The lower half of a robot's drive wheel needs a shield that also carries the feet of its suspension, which comes in from the inboard side. Measured from the axle (x), the robot's centreline (y) and the floor (z), in mm, the wheel is 168 across and lies between y 115.8 and 171, its axle at z 84, moving 10 down and 15 up; the floor plate's underside at z 110 takes M4 screws at x ±102.5, y 70, 112 and 154, and has two fixed screw heads, 7 across, at x ±102.5, y 91; a shelf 182 long, held by M4 screws at z 59 (front y 72 and 160, rear y 72 and 102), brings in up to 460 N upward, 610 N sideways and 320 N fore and aft. The robot's side is at y 180, it crosses sills 15 high, and 400 guards are needed a year.

A box open towards the suspension can be folded from one blank, so this is 2 mm DC01, laser cut, folded and powder coated. The end walls stand 182 mm apart inside, which fits the shelf and leaves the tyre 7 mm at each end. The outer wall lies at y 174 to 176: 3 mm from the wheel and 4 mm inside the robot's side. The lower edge at z 39 passes 24 mm over a sill.

The top edges of the end walls turn outward as 16 mm flanges under the plate. The upward load then presses the flanges against the plate and does not pull on the screws. Two 8 mm holes slip over the fixed heads and locate the guard before its six screws go in. Holes of 7.3 mm would not do so reliably: a powder coat 0.1 mm thick cuts their gap from 0.15 to 0.05 mm all round, while the distance between the two holes, with four folds between them, can be 0.5 mm out, or 0.25 mm at each end. The 8 mm holes, and 5 mm holes for the six screws, leave 0.4 mm all round in each after coating. The flanges stop at y 163, short of the corner bends, so that the folds do not run into each other.

The model, in build123d:

```python
"""Wheel guard."""

from build123d import *

FRAME = 2
PLATE_Z = 110
CLEAR = {3: 3.4, 4: 4.5, 5: 5.5, 6: 6.6}
GUARD_HALF, GUARD_IN, GUARD_OUT, GUARD_Z, GUARD_FLANGE, GUARD_FLANGE_END = 93, 60, 176, 39, 16, 163
GUARD_BOLTS, HOUSING_BOLTS = ([(s * 102.5, y) for s in (1, -1) for y in ys] for ys in ((70, 112, 154), (91,)))
PILOT_HOLE = 8  # for the two fixed screw heads under the plate, which locate the guard
BOLT_HOLE = 5  # like the pilot holes, leaves 0.4 all round after coating, as the folds can put the flanges 0.5 out
POST_TAB = (51, 67)
POST_SHELF_SCREWS = {end: [(y, sum(POST_TAB) / 2) for y in ys] for end, ys in ((1, (72, 160)), (-1, (72, 102)))}


def level(z):
    """The plane at height z; its sketches are (x, y), and it faces up."""
    return Plane.XY.offset(z)


def across(x):
    """The plane at x; its sketches are (y, z), and it faces ahead."""
    return Plane.YZ.offset(x)


def along(y):
    """The plane at y; its sketches are (x, z), and it faces to the right side (-y)."""
    return Plane.XZ.offset(-y)


def fold(plane, corners, t, width, radius=None):
    """Adds a strip of bent sheet: corners run along one face, with the metal to their left; the inside radius is t unless given."""
    points = [Vector(*p) for p in corners]
    lefts = [Vector(0, 0, 1).cross(b - a).normalized() for a, b in zip(points, points[1:])]
    mitres = [(m + n) / (1 + m.dot(n)) for m, n in zip([lefts[0], *lefts], [*lefts, lefts[-1]])]
    others = [p + m * t for p, m in zip(points, mitres)]
    with BuildSketch() as section:
        Polygon(*points, *others[::-1], align=None)
        for k in range(1, len(points) - 1):
            r = radius[k - 1] if radius else t
            inside, outside = (others[k], points[k]) if lefts[k - 1].cross(lefts[k]).Z > 0 else (points[k], others[k])
            fillet(section.vertices().sort_by_distance(inside)[0], r)
            fillet(section.vertices().sort_by_distance(outside)[0], r + t)
    extrude(plane * section.sketch, width, dir=plane.z_dir)


def rounds(plane, spots, d, depth, mode=Mode.ADD):
    """Round bosses at spots, from the plane along its normal."""
    with BuildSketch(plane) as circles:
        with Locations(*spots):
            Circle(d / 2)
    extrude(circles.sketch, depth, dir=plane.z_dir, mode=mode)


def holes(plane, spots, d, depth):
    rounds(plane, spots, d, depth, Mode.SUBTRACT)


def block(xs, ys, zs, mode=Mode.ADD):
    with Locations((min(xs), min(ys), min(zs))):
        Box(*(abs(b - a) for a, b in (xs, ys, zs)), align=Align.MIN, mode=mode)


bend = 2 * FRAME
with BuildPart() as guard:
    fold(level(GUARD_Z), [(GUARD_HALF, GUARD_IN), (GUARD_HALF, GUARD_OUT), (-GUARD_HALF, GUARD_OUT), (-GUARD_HALF, GUARD_IN)], FRAME, PLATE_Z - GUARD_Z)
    for s in (1, -1):
        block((s * GUARD_HALF, s * (GUARD_HALF - FRAME)), (GUARD_IN, GUARD_OUT - bend), (PLATE_Z - bend - 1, PLATE_Z), Mode.SUBTRACT)
        flange = [(s * GUARD_HALF, GUARD_Z), (s * GUARD_HALF, PLATE_Z - FRAME), (s * (GUARD_HALF + GUARD_FLANGE), PLATE_Z - FRAME)]
        fold(along(GUARD_FLANGE_END), flange[::s], FRAME, GUARD_FLANGE_END - GUARD_IN)
        holes(across(s * GUARD_HALF), POST_SHELF_SCREWS[s], CLEAR[4], -s * FRAME)
    holes(level(PLATE_Z - FRAME), GUARD_BOLTS, BOLT_HOLE, FRAME)
    holes(level(PLATE_Z - FRAME), HOUSING_BOLTS, PILOT_HOLE, FRAME)

result = guard.part
```
